If the robot fails in the field it is dragged home by the nose with its brakes locked: about 160 kg at a friction of 0.8 and up an 8° slope, or 1.5 kN. The pull comes in through a U-shaped eye of 10 mm stainless rod, whose two legs stand one above the other, 25 mm above and below the plate's centre, and this plate must spread it over the hull's flat 4 mm aluminium nose wall. From the plate's centre, the wall has holes for M8 bolts 70 mm to each side, at 14 mm up and 20 mm down, and 4.2 mm rivet holes in the middle and 79 mm to each side, at 38 mm up and down. Mud, rain and knocks are normal; 30 a year.

The eye is stainless, so the plate is 304 as well: the two can be welded together and need no paint where a shackle rubs. It is laser-cut flat, 184 by 94 mm and 5 mm thick.

The legs pass into 10.2 mm holes and are welded there. Each takes 750 N, midway between bolts that stand 140 mm apart, so together they bend the plate by 1500 × 0.14 / 4 = 52.5 N m. Across both legs' holes and the two rivet holes in line with them 65 mm of width is left, with 65 × 5² / 6 = 271 mm³, so the stress is 194 MPa. That is just under the yield of 304, about 210 MPa. The plate bears the steady pull with only 8% in hand, and a jerk on the rope could leave it bowed: draw the rope tight slowly, or cut the plate from 6 mm, with rivets to suit, which brings the stress down to 135 MPa.

Four 9 mm holes take the M8 bolts. Six 4.2 mm holes for rivets, along the upper and lower edges, hold the plate's border to the thin wall. The corners are rounded to 3 mm.

CAD program (CadQuery, mm):

```python
"""Tow plate."""

import cadquery as cq

TOW_SIZE = (184, 94)
TOW_T = 5
TOW_ROD = 10
TOW_EYE = 50
TOW_BOLTS = [(y, z) for y in (-70, 70) for z in (-20, 14)]
TOW_RIVETS = [(y, z) for y in (-79, 0, 79) for z in (-38, 38)]
CLEAR = {3: 3.4, 4: 4.5, 5: 5.5, 6: 6.6, 8: 9, 10: 11}

plate = (
    cq.Workplane("XY")
    .box(*TOW_SIZE, TOW_T, centered=(True, True, False))
    .edges("|Z")
    .fillet(3)
    .faces(">Z")
    .workplane(origin=(0, 0, TOW_T))
    .pushPoints(TOW_BOLTS)
    .hole(CLEAR[8])
    .pushPoints(TOW_RIVETS)
    .hole(4.2)
    .pushPoints([(0, -TOW_EYE / 2), (0, TOW_EYE / 2)])
    .hole(TOW_ROD + 0.2)
)

result = plate
```
